- Closes the top of a monochromator's housing against light and dust.
- The housing is an open aluminium box, 128 x 84 mm outside with 2 mm corners. Its rim is 6 mm wide on three sides and 12 mm on the right-hand end.
- M3 threads in the rim at the corners of a 120 x 76 mm rectangle, centred on the box.
- One more M3 thread lies 3.5 mm in from the right-hand end and 17 mm in front of the centre line. Its set screw clamps the light guide and must be reached with the lid closed.
- No load but its own screws. Stray light inside spoils the measurement, so the inner face must not reflect.
- Dry room air. 1,000 a year.

With no load to carry, the lid only has to lie flat on the rim between four screws. A laser-cut blank of 2 mm aluminium does that without any bend, and its outline matches the box at 128 x 84 mm.

Light could only creep in between lid and rim, through at least 6 mm of metal contact, so I add no gasket or fold. The sheet is tumbled to take off burrs that would hold it up, then black anodised against reflections.

All five holes are 3.4 mm. Four take the lid's screws; the fifth lets a hex key down to the set screw, which fills its own thread and so blocks the light. The light guide can be adjusted and clamped without opening the box.

The model, in build123d:

```python
"""Monochromator lid. The box's centre is at x = -36, y = 0, its right-hand end at x = 28 and its rim at z = 0; the front is towards -y."""

from math import radians, tan
from build123d import *

UP = (0, 0, 1)
DOWN = (0, 0, -1)
RIGHT = (1, 0, 0)
ADD = Mode.ADD
CUT = Mode.SUBTRACT
CLEAR = {3: 3.4, 4: 4.5}
panel_t = 2
mono_x = (-100, 28)
mono_half = 42
mono_h = 54
beam_z = 38
slit_y = 17


def span(middle, size):
    return middle - size / 2, middle + size / 2


def grid(x, y, z, dx, dy):
    return [(u, v, z) for u in span(x, dx) for v in span(y, dy)]


def level(points, z):
    return [(*p[:2], z) for p in points]


def seats(points, way, frame=Location()):
    """Places whose -z points along way."""
    return [frame * Plane(p, z_dir=-Vector(way)).location for p in points]


def block(x, y, z, r=0, angle=0, mode=ADD, at=((0, 0),)):
    """A rectangle with corners r, extruded from z[0] to z[1] and narrowing by the draft angle; one at each offset."""
    plane = Plane((sum(x) / 2, sum(y) / 2, z[0]), RIGHT, UP if z[1] > z[0] else DOWN)
    with BuildPart() as part:
        with BuildSketch(plane):
            RectangleRounded(x[1] - x[0], y[1] - y[0], r) if r else Rectangle(x[1] - x[0], y[1] - y[0])
        extrude(amount=abs(z[1] - z[0]))
        if angle:
            draft(part.faces() - part.faces().filter_by(Axis.Z), plane, angle)
    with Locations(*at):
        add(part.part, mode=mode)


def pegs(points, way, d, length, angle=0, mode=ADD):
    with Locations(*seats(points, way)):
        ends = dict(align=(Align.CENTER, Align.CENTER, Align.MAX), mode=mode)
        Cone(d / 2 - length * tan(radians(angle)), d / 2, length, **ends) if angle else Cylinder(d / 2, length, **ends)


def holes(points, way, d, depth, angle=0):
    pegs(points, way, d, depth, angle, CUT)


lid_screws = grid(sum(mono_x) / 2, 0, mono_h + panel_t, mono_x[1] - mono_x[0] - 8, 2 * mono_half - 8)
exit_screw = (mono_x[1] - 3.5, -slit_y, beam_z + 3 + 12)

with BuildPart() as part:
    block(mono_x, (-mono_half, mono_half), (0, panel_t), 2)
    holes(level([*lid_screws, exit_screw], 0), UP, CLEAR[3], panel_t)

result = part.part
```
